- Turning body of a floor robot. Datum: turning axis at the floor; x forward, y left, z up.
- Slewing reducer below: face z 305, spigot Ø320, 16 M16 on Ø360. Cables rise through its middle.
- Slewing motor: axis (−83, 125), face z 400, spigot Ø130, four M12 on Ø200.
- Arm reducer: axis x 320, z 780, face y −3, spigot Ø320, 20 M12 on Ø346. Its motor faces it at y 52, same flange.
- Balancer, Ø316: pivot x −365, y −190, z 632; tilts −7 to 31°; pulls 40 kN. Brackets seat at y −365 and −15, each with four M16, 150 to 188 mm from the pivot, 32° forward of straight down, and two Ø16 dowels 104 mm apart, 172 mm down the same line.
- Base's stop pin: radius 252, top z 360.
- Arm's peak torque 13 kN m, also against end stops at radius 214.
- Holds oil for both drives, and two circuit boards, 80 × 96 and 80 × 84 mm.
- 2,000 a year.

Two drives at right angles and a 40 kN pull behind them call for one stiff hollow body. At 2,000 a year that is a sand casting in ductile iron, milled from four sides, with the reducer and motor seats ground.

A round deck, 436 mm across, sits on the slewing reducer. A hollow column joins it to a shoulder ring of 430 mm. Behind, a cradle reaches under the balancer, scooped to 166 mm radius at both ends of its tilt, 8 mm clear of the body. A haunch ties the cradle's underside to the deck, where the pull bends it most.

The lug that meets the stop pin is 34 mm thick and runs on as a rib into the cradle. The arm's end stops take 13,000 / 0.214 = 61 kN, so their Ø36 seats are bored 55 mm deep in bosses.

A pocket 66 mm deep on the left holds the boards. The arm drive's oil room falls to a sump with its own drain, and cables leave by a 97 mm window below the shoulder.

The model, in CadQuery:

```python
"""Frame."""

from math import cos, radians, sin, tan
import cadquery as cq

WAYS = {"+X": (1, 0, 0), "-X": (-1, 0, 0), "+Y": (0, 1, 0), "-Y": (0, -1, 0), "+Z": (0, 0, 1), "-Z": (0, 0, -1)}
PITCH = {3: 0.5, 4: 0.7, 6: 1, 8: 1.25, 12: 1.75, 16: 2}
CORE = {3: 2.5, 4: 3.3, 6: 5, 8: 6.8, 12: 10.2, 16: 14}
CLEAR = {8: 9}  # ISO 273 holes
SPOT = {8: 15, 10: 18, 16: 26}


def facing(way, x=0, y=0, z=0):
    """The plane through a point that looks that way."""
    return cq.Plane((x, y, z), xDir=(0, 1, 0) if "X" in way else (1, 0, 0), normal=WAYS[way])


def polar(radius, angle, centre=(0, 0)):
    return centre[0] + radius * cos(radians(angle)), centre[1] + radius * sin(radians(angle))


def circle_of(count, d, first=0):
    return [polar(d / 2, first + k * 360 / count) for k in range(count)]


def flipped(points):
    """The same points, seen from the opposite face."""
    return [(u, -v) for u, v in points]


def both_sides(points):
    return [*points, *flipped(points)[::-1]]


def tapped(face, points, size, length):
    return dict(face=face, points=points, d=CORE[size], depth=length + 3 * PITCH[size], screw=size, thread=length)


def blind(face, points, size, length):
    """Tapped holes that stop short of an oil space."""
    return {**tapped(face, points, size, length), "depth": length + 2 * PITCH[size]}


def reamed(face, points, d, depth, lead=0):
    return dict(face=face, points=points, d=d, depth=depth, lead=lead)


def zero_seat(way, x=0, y=0, z=0):
    """A seat for the calibration gauge. Each axis has one on both of its links, and is at zero when the gauge enters both"""
    return reamed(facing(way, x, y, z), [(0, 0)], 6, 8, lead=3)


def tooling(face, points, wall, spot_of=8):
    """Holes that hold a casting on its fixture. Low screw heads, up to 6 mm high, lie under the finished face; ISO 4762 heads don't."""
    return dict(face=face, points=points, d=CLEAR[8], depth=wall + 1, screw=spot_of, sink=6, lead=STOCK, coned=True)


def oil_port(face, points, depth):
    return dict(face=face, points=points, d=14.5, depth=depth, screw=16, thread=16, sink=1, lead=4)  # DIN 908 M16x1.5


SHOULDER_X = 320
SHOULDER_Z = 780
RANGES = {2: (-65, 85)}
SHOULDER = (SHOULDER_X, SHOULDER_Z)
STOCK, LEAD_IN, DRAFT = 4, 0.6, 1.5
LARGE_MOTOR = {"spigot": 130, "circle": 200}  # axes 1 and 2
TURN_REDUCER = {"case": 320, "mount_z": 125}
ARM_REDUCER = {"case": 320, "mount_z": 87}
TURN_CASE_BOLTS = circle_of(16, 360)
ARM_CASE_BOLTS = circle_of(20, 346, 9)
ARM_MOTOR_Z = 142
ARM_OIL_Z = 114
CENTRE_SEAL = {"d": 90, "width": 10}
BASE_TOP = 180
DECK_BOTTOM, DECK_TOP = BASE_TOP + TURN_REDUCER["mount_z"], 400
GEAR_MODULE, CENTRE_WHEEL_TEETH, TURN_PINION_TEETH = 2.5, 100, 20
MOTOR_1_ANGLE = 123.75
MOTOR_1_AT = polar(GEAR_MODULE * (CENTRE_WHEEL_TEETH + TURN_PINION_TEETH) / 2, MOTOR_1_ANGLE)
MOTOR_1_FACE = cq.Plane((*MOTOR_1_AT, DECK_TOP), xDir=(*polar(1, MOTOR_1_ANGLE - 90), 0), normal=(0, 0, 1))
TRUNNION = (-365, 632)
BALANCER_Y = -190
CRADLE_HALF = 175
BRACKET_LEAN = 32
BRACKET_BOLTS, BRACKET_DOWELS = both_sides([(150, 20), (188, 20)]), both_sides([(172, 52)])
CRADLE_FACES = [cq.Plane((TRUNNION[0], BALANCER_Y + side * CRADLE_HALF, TRUNNION[1]), normal=(0, side, 0),
                         xDir=(sin(radians(BRACKET_LEAN)), 0, -cos(radians(BRACKET_LEAN)))) for side in (-1, 1)]
HUB_Y = -90
RING_Y, MOTOR_2_Y = HUB_Y + ARM_REDUCER["mount_z"], HUB_Y + ARM_MOTOR_Z
DECK = [(0, DECK_BOTTOM - STOCK), (218, DECK_BOTTOM - STOCK), (218, 356, 6), (200, 360, 6), (192, DECK_TOP - 2, 14), (0, DECK_TOP - 2)]
DECK_ROOM = [(0, 250), (135, 250), (135, 360, 6), (38, 368, 6), (38, 460), (0, 460)]
DECK_BOSSES, DECK_BOSS = [polar(186, -44), polar(186, -85)], [(0, 350), (31, 350), (24, 420, 10), (0, 420)]
COLUMN_ROWS = [(366, 60, 270, -100, 112), (425, 62, 392, -94, 110), (535, 68, 492, -86, 112), (660, 86, 530, -80, 102),
               (780, 110, 531, -80, 74)]  # z, x from, x to, y from, y to
COLUMN_R, BELLY_TOP, FRAME_PARTING = 42, 590, RING_Y + 2
SHOULDER_RING = [(0, RING_Y - STOCK), (215, RING_Y - STOCK), (212, 82, 24), (132, 88, 10), (124, MOTOR_2_Y + STOCK), (0, MOTOR_2_Y + STOCK)]
SHOULDER_ROOM = [(0, -60), (154, -60), (154, 38), (184, 38, 8), (184, 68, 10), (142, 68, 6), (136, HUB_Y + ARM_OIL_Z, 4), (40, HUB_Y + ARM_OIL_Z), (40, 140), (0, 140)]
SHOULDER_DISH = [(0, RING_Y + 1), (220, RING_Y + 1), (228, -58, 30), (300, -82, 100), (520, -125), (0, -125)]
COLUMN_ROOMS = {(-56, 82): [(20, 492), (95, 492, 10), (112, 408, 20), (335, 408, 20), (458, 548, 20), (290, 518, 150), (170, 562, 40), (20, 572)],
                (20, 78): [(112, 500, 10), (426, 506, 10), (456, 578, 10), (244, 578, 120), (112, 700, 10)]}  # y from and to: outline
SUMP, SUMP_Y, SUMP_PORT = [(312, 595), (396, 592, 60), (440, 596, 10), (478, 680, 10), (312, 680)], (39, 67), facing("+Y", 396, 112, 599)
COLUMN_BOSS = facing("+Y", 492, FRAME_PARTING, 545)
WINDOW_AT, WINDOW_RIM = (232, 468), [(48, 60), (74, 60), (68, 102, 8), (48, 102, 8)]
CRADLE_ROWS = [(-369, -346, -190, 432, 545), (-335, -342, -152, 414, 535), (-270, -312, -96, 382, 490), (-190, -300, -64, 368, 452),
               (-110, -312, -82, 368, 490), (-50, -340, -130, 368, 535), (-11, -346, -170, 368, 545)]  # y, x from, x to, z from, z to
CRADLE_ROOM_ROWS = [(-322, -300, -180, 438, 492), (-270, -288, -125, 404, 442), (-190, -276, -105, 388, 416), (-110, -290, -115, 388, 442),
                    (-56, -304, -150, 388, 492)]
CRADLE_CORE_HOLES = [(-248, -110), (-230, -240)]
CRADLE_R, CRADLE_SWEEP, CRADLE_TILTS = 21, 166, (-7, 31)
CRADLE_HAUNCH, HAUNCH_ANGLES = [(180, 330), (217, 330), (219, 362, 16), (250, 376), (250, 380), (180, 380)], (184, 248)
STOP_LUG, STOP_LUG_T = [(-170, 303), (-216, 303), (-274, 326, 20), (-330, 372, 8), (-330, 396, 8), (-170, 396)], 34
CRADLE_LEDGE = (-326, -282, -112, -24), (334, 400)  # under the cradle, outside the stop pin's circle: x and y from and to; z from and to
POCKET = [(105, 405, 22), (290, 405, 30), (365, 490, 30), (365, 642, 22), (105, 642, 22)]  # board pocket
POCKET_WALL, POCKET_FLOOR, POCKET_FACE, POCKET_ENTRY = 16, 104, 170, (136, 530)
POCKET_BOLTS = [(125, 413), (280, 413), (357, 505), (357, 622), (235, 634), (113, 622)]
BOARD_Z = {"measuring": 485, "brake": 578}
BOARD_X = 252
BOARD_BOLTS = both_sides([(-20, 37), (35, 37)])
GROMMET_D = 44
BATTERY_AT = (150, 442)
GUIDE_PAD = facing("-Y", x=420, y=-84, z=535)
CENTRE_PAD = cq.Plane((0, -90, DECK_TOP), xDir=WAYS["+Y"], normal=WAYS["+Z"])
BUFFER_D = 52
POST_D = 36
POST_DEPTH = 55
POST_BOSS = (62, 70)
STRIKER_RADIUS, STRIKER_ANGLE, BUFFER_LEAD = 214, 150, 15.5


def post_seats(way, y, places):
    faces = [facing(way, x, y, z) for x, z in places]
    return [cut for face in faces for cut in ((face, BUFFER_D + 4, 0, False), (face, POST_D, POST_DEPTH, True))]


FRAME_BUFFERS = [polar(STRIKER_RADIUS, STRIKER_ANGLE - limit + lead, SHOULDER) for limit, lead in zip(RANGES[2], (BUFFER_LEAD, -BUFFER_LEAD))]
RING_FACE, MOTOR_2_FACE = facing("-Y", SHOULDER_X, RING_Y, SHOULDER_Z), facing("+Y", SHOULDER_X, MOTOR_2_Y, SHOULDER_Z)
DECK_FACE, FOOT_BOLTS = facing("-Z", z=DECK_BOTTOM), [(0, -13), (0, 13)]
# milled round faces and bores: face, d, depth, fit
FRAME_SEATS = {
    "deck underside": [(DECK_FACE, 448, 0, False), (DECK_FACE, TURN_REDUCER["case"], 8, True)],
    "deck top": [(MOTOR_1_FACE, 236, 0, False), (MOTOR_1_FACE, LARGE_MOTOR["spigot"], 5, True), (MOTOR_1_FACE, 62, 78, False),
                 (facing("+Z", z=DECK_TOP), 112, 0, False), (facing("+Z", z=DECK_TOP), CENTRE_SEAL["d"], CENTRE_SEAL["width"], True)],
    "reducer side": [(RING_FACE, 436, 0, False), (RING_FACE, ARM_REDUCER["case"], 25, True),
                     *post_seats("-Y", RING_Y, FRAME_BUFFERS)],
    "motor side": [(MOTOR_2_FACE, 240, 0, False), (MOTOR_2_FACE, LARGE_MOTOR["spigot"], 5, True)]}
# milled flat faces: face, length, width
FRAME_LANDS = {
    "deck top": (facing("+Z", y=-74, z=DECK_TOP), 68, 80),
    "outer cradle face": (facing("-Y", -267, BALANCER_Y - CRADLE_HALF, 488), 180, 136),
    "motor side": (facing("+Y", 235, POCKET_FACE, 524), 280, 256),
    "inner cradle face": (facing("+Y", -258, BALANCER_Y + CRADLE_HALF, 486), 206, 140)}
FRAME_HOLES = {"reducer 1": tapped(DECK_FACE, TURN_CASE_BOLTS, 16, 27), "reducer 2": tapped(RING_FACE, ARM_CASE_BOLTS, 12, 24),
               "motor 1": tapped(MOTOR_1_FACE, circle_of(4, LARGE_MOTOR["circle"], 45), 12, 20),
               "motor 2": blind(MOTOR_2_FACE, circle_of(4, LARGE_MOTOR["circle"], 45), 12, 19),
               "lid": tapped(facing("+Y", y=POCKET_FACE), flipped(POCKET_BOLTS), 6, 14),
               "boards": tapped(facing("+Y", y=POCKET_FLOOR), [(BOARD_X + u, v - z) for z in BOARD_Z.values() for u, v in BOARD_BOLTS], 3, 8),
               "battery": tapped(facing("+Y", BATTERY_AT[0], POCKET_FLOOR, BATTERY_AT[1] + 17), [(0, 0)], 4, 10),
               "guide": tapped(GUIDE_PAD, FOOT_BOLTS, 8, 16), "centre": tapped(CENTRE_PAD, FOOT_BOLTS, 8, 16),
               "outer bracket": tapped(CRADLE_FACES[0], BRACKET_BOLTS, 16, 26), "inner bracket": tapped(CRADLE_FACES[1], BRACKET_BOLTS, 16, 26),
               "outer dowels": reamed(CRADLE_FACES[0], BRACKET_DOWELS, 16, 26), "inner dowels": reamed(CRADLE_FACES[1], BRACKET_DOWELS, 16, 26),
               "zero 1": zero_seat("+Y", 32, 215, 330), "zero 2": zero_seat("+X", SHOULDER_X + 214, 30, SHOULDER_Z),
               "oil 1": oil_port(facing("+Z", z=DECK_TOP - 2), [(-105, -20)], 40),
               "oil 2": oil_port(facing("+Y", SHOULDER_X, 86, SHOULDER_Z), [polar(146, 0), polar(146, 270)], 66),  # level and fill
               "drain 2": oil_port(SUMP_PORT, [(0, 0)], 50)}
FRAME_TOOLING = {"deck": tooling(DECK_FACE, [polar(207, a) for a in (65, -75, -167)], 56),
                 "ring": tooling(RING_FACE, [polar(198, a) for a in (18, 36, 72, 90, 108, 144, 162)], 90, 10)}


def outline(corners):
    """A flat face through corners (u, v) or (u, v, radius)."""
    face = cq.Face.makeFromWires(cq.Wire.makePolygon([cq.Vector(u, v, 0) for u, v, *_ in corners], close=True))
    for u, v, *radius in corners:
        if radius:
            corner = min(face.Vertices(), key=lambda vertex: (vertex.Center() - cq.Vector(u, v, 0)).Length)
            face = face.fillet2D(radius[0], [corner])
    return face


def panel(u0, u1, v0, v1, radius):
    return outline([(u0, v0, radius), (u1, v0, radius), (u1, v1, radius), (u0, v1, radius)])


def plate(length, width, radius):
    return panel(-length / 2, length / 2, -width / 2, width / 2, radius)


def disc(d):
    return cq.Face.makeFromWires(cq.Wire.makeCircle(d / 2, cq.Vector(0, 0, 0), cq.Vector(0, 0, 1)))


def grown(face, distance):
    return cq.Face.makeFromWires(face.outerWire().offset2D(distance, "arc")[0])


def pad(face, plane, start, end, taper=0):
    """Extrudes a flat face between two heights over a plane."""
    base = cq.Workplane(plane).workplane(offset=start)
    return base.add(face.moved(base.plane.location)).extrude(end - start, taper=taper)


def spin(profile, plane=cq.Plane.XY(), angle=360):
    """Revolves corners (radius, height) about a plane's normal."""
    section = outline(profile).moved(cq.Plane.XZ().location)
    solid = cq.Workplane("XZ").add(section).revolve(angle, (0, 0, 0), (0, 1, 0))
    return cq.Workplane(obj=solid.val().moved(plane.location))


def loft(sections, ruled=False):
    """Lofts through pairs of a plane and a flat face on it."""
    wires = [face.moved(plane.location).outerWire() for plane, face in sections]
    return cq.Workplane(obj=cq.Solid.makeLoft(wires, ruled))


def boss(plane, d, start, end):
    """A cast boss that is d across at its end and widens toward its start."""
    root = d / 2 + abs(end - start) * tan(radians(2 * DRAFT))
    return spin([(0, start), (root, start), (d / 2, end), (0, end)], plane)


def drill(face, points, d, depth, screw=0, thread=0, sink=0, lead=0, coned=False):
    """The tools of a hole pattern: the drill with its point, the thread at its major diameter, the counterbore."""
    r, slope = d / 2, 1 / tan(radians(59))
    wall = [(r, -depth), (0, -depth - r * slope)]
    if thread:
        wall = [(screw / 2, -thread), (r, -thread), *wall]
    if sink:
        spot, inner = SPOT[screw] / 2, wall[0][0]
        wall = [(spot, -sink), (inner, -sink - coned * (spot - inner) * slope), *wall]
    tool = spin([(0, lead), (wall[0][0], lead), *wall]).val()
    return [tool.moved(face.location * cq.Location(cq.Vector(u, v, 0))) for u, v in points]


def mill(face, d, depth, fit):
    """Takes the stock off a casting's seat; a fitting seat gets a lead-in."""
    r, lead = d / 2, LEAD_IN * fit
    mouth = [(r, -lead), (r + lead, 0), (r, 0)] if lead else []
    return spin([(0, -depth), (r, -depth), *mouth, (r, STOCK + 1), (0, STOCK + 1)], face)


def frame_post_boss(x, z):
    return boss(facing("+Y", x, RING_Y, z), POST_BOSS[0], -STOCK, POST_BOSS[1])


def frame_rooms():
    """The gear spaces of axes 1 and 2, the hollows of column and cradle, and the board pocket."""
    axis_2 = facing("+Y", SHOULDER_X, 0, SHOULDER_Z)
    column, upper = [pad(outline(corners), "XZ", -y1, -y0) for (y0, y1), corners in COLUMN_ROOMS.items()]
    rooms = (
        column.union(upper)
        .cut(frame_post_boss(*FRAME_BUFFERS[0]))
        .union(spin(DECK_ROOM))
        .union(spin(SHOULDER_ROOM, axis_2))
        .union(pad(outline(SUMP), "XZ", -SUMP_Y[1], -SUMP_Y[0]))
        .union(loft([(facing("-Y", y=y), panel(*sizes, 12)) for y, *sizes in CRADLE_ROOM_ROWS], ruled=True))
    )
    for x, y in CRADLE_CORE_HOLES:
        rooms = rooms.union(pad(disc(50), facing("+Z", x, y), 320, 410))
    return (
        rooms
        .union(pad(disc(2 * WINDOW_RIM[0][0] + 1), facing("-Y", WINDOW_AT[0], 0, WINDOW_AT[1]), 40, 150))
        .union(pad(grown(outline(POCKET), -POCKET_WALL), "XZ", -POCKET_FACE - 40, -POCKET_FLOOR))
        .union(pad(disc(GROMMET_D), facing("+X", 0, *POCKET_ENTRY), 90, 130))
    )


def column_section(z, x0, x1, y0, y1):
    """Front and back lean away from the parting line."""
    near, far = (abs(y - FRAME_PARTING) * tan(radians(2 * DRAFT)) for y in (y0, y1))
    return facing("+Z", z=z), outline([(x0, FRAME_PARTING), (x0 + near, y0, COLUMN_R), (x1 - near, y0, COLUMN_R),
                                       (x1, FRAME_PARTING), (x1 - far, y1, COLUMN_R), (x0 + far, y1, COLUMN_R)])


def frame_casting():
    axis_2 = facing("+Y", SHOULDER_X, 0, SHOULDER_Z)
    cradle = loft([(facing("-Y", y=y), panel(*sizes, CRADLE_R)) for y, *sizes in CRADLE_ROWS])
    for tilt in CRADLE_TILTS:  # room for the balancer at both ends of its swing
        swing = cq.Plane((TRUNNION[0], BALANCER_Y, TRUNNION[1]), xDir=(0, 1, 0), normal=(cos(radians(tilt)), 0, sin(radians(tilt))))
        cradle = cradle.cut(pad(disc(2 * CRADLE_SWEEP), swing, -150, 400))

    behind = outline([(-200, BELLY_TOP - 110), (RING_Y + 1.5, BELLY_TOP + 70, 40), (RING_Y + 1.5, 900), (-200, 900)])
    part = (
        loft([column_section(*row) for row in COLUMN_ROWS])
        .cut(spin(SHOULDER_DISH, axis_2))
        .cut(pad(panel(-200, RING_Y + 1.5, BELLY_TOP - 10, 900, 8), "YZ", 0, 240))
        .cut(pad(behind, "YZ", SHOULDER_X, 600))
        .cut(pad(disc(300), axis_2, 20, 150))
        .union(spin(SHOULDER_RING, axis_2))
        .union(spin(DECK))
        .union(cradle)
        .union(pad(panel(*CRADLE_LEDGE[0], 8), "XY", *CRADLE_LEDGE[1]))
        .union(spin([(0, 368), (112, 368, 10), (116, DECK_TOP + STOCK), (0, DECK_TOP + STOCK)], facing("+Z", *MOTOR_1_AT)))
        .union(boss(cq.Plane.XY(), 106, 380, DECK_TOP + STOCK))
        .union(pad(panel(-20, 50, -30, 30, 10), CENTRE_PAD, -10, STOCK))
    )
    for x, y in DECK_BOSSES:
        part = part.union(spin(DECK_BOSS, facing("+Z", x, y)))

    haunch_start = cq.Plane((0, 0, 0), xDir=(*polar(1, HAUNCH_ANGLES[0]), 0), normal=(0, 0, 1))
    part = (
        part
        .union(spin(CRADLE_HAUNCH, haunch_start, HAUNCH_ANGLES[1] - HAUNCH_ANGLES[0]))
        .union(pad(outline(STOP_LUG), "XZ", -STOP_LUG_T / 2, STOP_LUG_T / 2))
        .union(loft([(facing("-Y", y=POCKET_FACE + STOCK), outline(POCKET)), (facing("-Y", y=50), grown(outline(POCKET), 3))]))
        .union(spin(WINDOW_RIM, facing("-Y", WINDOW_AT[0], 0, WINDOW_AT[1])))
        .union(pad(panel(-49, 23, -31, 31, 11), GUIDE_PAD, -60, 0, taper=2 * DRAFT))
    )
    for x, z in FRAME_BUFFERS:
        part = part.union(frame_post_boss(x, z))
    return (
        part
        .union(boss(SUMP_PORT, 36, -14, 0))
        .union(boss(COLUMN_BOSS, 40, 0, 70))
        .cut(frame_rooms())
    )


part = frame_casting()
for seats in FRAME_SEATS.values():
    for seat in seats:
        part = part.cut(mill(*seat))
for face, length, width in FRAME_LANDS.values():
    part = part.cut(pad(plate(length, width, 10), face, 0, STOCK + 1))

holes = [*FRAME_HOLES.values(), *FRAME_TOOLING.values()]
drills = [tool for pattern in holes for tool in drill(**pattern)]

result = cq.Workplane(obj=part.val().cut(*drills).clean())
```
